A waterproof servo needs its lower cover, which also lets the cable out. Take z = 0 at the cover's underside and x = 0 at its middle; the plan is 40 x 20 mm.

The case above has a flat face at z = 7.5 and a pilot 16.1 mm wide that reaches down 1.2 mm. A circuit board, 35.6 x 15.6 mm, has its underside at 2.3; its transistors there give off heat through a 1 mm soft pad. M2 screws with heads 3.4 mm across and 1.8 mm high enter from below at (±18, ±8) and must not stand out.

The 6 mm cable leaves at x = 12. Its anchor has a 7.2 mm tube and a flange that lies inside at z = 0.8, with M1.6 screws at (11, ±4.9). A rubber bush, 11 mm across with 11.5 mm ribs, fills the space below z = -4.4. Nothing may go below -14. The cable is pulled with 50 N. IPX7; 1,500 a year.

The floor has to pass transistor heat, and at 1,500 a year a casting die is hard to repay, so the cover is milled from 6061-T6 and anodised. The tray leaves a floor of 0.8 mm under the board.

That floor is too thin for threads, so the anchor's two screws go into the root of the cable boss. Their drill points stop 0.3 mm short of the bush's bore. The boss is 13 mm across and 10.2 mm long. Its 11 mm bore squeezes the bush's ribs by 0.25 mm a side, and a 7.3 mm bore above takes the anchor's tube.

The seam groove is 1 mm wide and 0.6 mm deep for a 0.8 mm silicone cord. It runs inboard of the case screws, so they need no seals. Open corner recesses 1.8 mm deep bring the screw heads level with the underside.

The model, in CadQuery:

```python
"""Bottom cover."""

import math
import cadquery as cq

CASE_L, CASE_W, CASE_R, EDGE = 40, 20, 2, 0.3
LOWER_SEAM = 7.5
SCREW_X, SCREW_Y, SCREW_HOLE = 18, 8, 2.2
SCREW_SEAT_Z, SCREW_RECESS_R = 1.8, 2
CORNERS = [(i * SCREW_X, j * SCREW_Y) for i, j in ((1, 1), (-1, 1), (-1, -1), (1, -1))]
OUTPUT_X = 12
BOSS_D = 13
BOSS_L = 10.2
BOSS_FILLET = 1
BOSS_BORE = 11
FLOOR_Z, BUSH_TOP, ANCHOR_BORE = 0.8, -4.4, 7.3
ANCHOR_SCREWS = [(-1, 4.9), (-1, -4.9)]  # off the middle, so that the anchor fits one way only
GLAND_W = 1
GLAND_DEPTH = 0.6
GLAND_Y = 9
LOWER_GLAND_X = 19
GLAND_FROM_SCREW = 2
GLAND_R = 4.5
TRAY_INSET = 0.9
MOUTH = 0.1
SMALL_TAP_DEPTH = 3.8
SMALL_DRILL_DEPTH = 4.5


def seam_prism(half_length, inset, z, height):
    """A prism up from z, within a line that runs by inset inside the centre line of a seam ring."""
    x, y = half_length - inset, GLAND_Y - inset
    across = SCREW_X + SCREW_Y - (GLAND_FROM_SCREW + inset) * math.sqrt(2)
    half = [(x, across - x), (across - y, y), (y - across, y), (-x, across - x)]
    return (
        cq.Workplane("XY", origin=(0, 0, z))
        .polyline(half + [(-u, -v) for u, v in half])
        .close()
        .extrude(height)
        .edges("|Z")
        .fillet(GLAND_R - inset)
    )


def recesses():
    """The open corner recesses of the case screws' heads."""
    reach = 3 * SCREW_RECESS_R
    shift = reach / 2 - SCREW_RECESS_R
    return (
        cq.Workplane("XY")
        .rarray(2 * (SCREW_X + shift), 2 * (SCREW_Y + shift), 2, 2)
        .rect(reach, reach)
        .extrude(SCREW_SEAT_Z)
        .edges("|Z")
        .fillet(SCREW_RECESS_R)
    )


def tapped(d, pitch, tap_depth, drill_depth):
    """A blind tapped hole down from z = 0, with the drill's point."""
    r = (d - pitch) / 2
    point = r / math.tan(math.radians(59))
    return (
        cq.Workplane("XZ")
        .polyline([
            (0, 0), (d / 2, 0), (d / 2, -tap_depth), (r, -tap_depth),
            (r, -drill_depth), (0, -drill_depth - point),
        ])
        .close()
        .revolve(360, (0, 0), (0, 1))
    )


def rim(body, x, y, z, d):
    """The round edge of a diameter about (x, y) at z."""
    return [
        e for e in body.edges("%CIRCLE").vals()
        if abs(e.radius() - d / 2) < 1e-4 and (e.Center() - cq.Vector(x, y, z)).Length < 1e-4
    ]


cover = (
    cq.Workplane("XY")
    .box(CASE_L, CASE_W, LOWER_SEAM, centered=(True, True, False))
    .edges("|Z")
    .fillet(CASE_R)
    .faces("<Z")
    .edges()
    .chamfer(EDGE)
)
boss_end = cq.Workplane("XY", origin=(OUTPUT_X, 0, -BOSS_L))
cover = cover.union(boss_end.circle(BOSS_D / 2).extrude(BOSS_L))
cover = cover.newObject(rim(cover, OUTPUT_X, 0, 0, BOSS_D)).fillet(BOSS_FILLET)
cover = cover.newObject(rim(cover, OUTPUT_X, 0, -BOSS_L, BOSS_D)).chamfer(0.2)
cover = cover.cut(recesses())
cover = cover.cut(cq.Workplane("XY").pushPoints(CORNERS).circle(SCREW_HOLE / 2).extrude(LOWER_SEAM))

# Tray, ring groove, the bores for cable bush and anchor, and the anchor's threads
cover = cover.cut(seam_prism(LOWER_GLAND_X, TRAY_INSET, FLOOR_Z, LOWER_SEAM))
mouth = max(cover.faces(">Z").val().innerWires(), key=lambda wire: wire.Length())
cover = cover.newObject(mouth.Edges()).chamfer(MOUTH)
gland = seam_prism(LOWER_GLAND_X, -GLAND_W / 2, LOWER_SEAM - GLAND_DEPTH, GLAND_DEPTH).cut(
    seam_prism(LOWER_GLAND_X, GLAND_W / 2, LOWER_SEAM - GLAND_DEPTH, GLAND_DEPTH)
)
cover = cover.cut(gland)
for d, top in ((BOSS_BORE, BUSH_TOP), (ANCHOR_BORE, FLOOR_Z)):
    cover = cover.cut(boss_end.circle(d / 2).extrude(top + BOSS_L))
cover = cover.newObject(
    rim(cover, OUTPUT_X, 0, -BOSS_L, BOSS_BORE) + rim(cover, OUTPUT_X, 0, FLOOR_Z, ANCHOR_BORE)
).chamfer(MOUTH)
for x, y in ANCHOR_SCREWS:
    thread = tapped(1.6, 0.35, SMALL_TAP_DEPTH, SMALL_DRILL_DEPTH)
    cover = cover.cut(thread.translate((OUTPUT_X + x, y, FLOOR_Z)))

result = cover
```
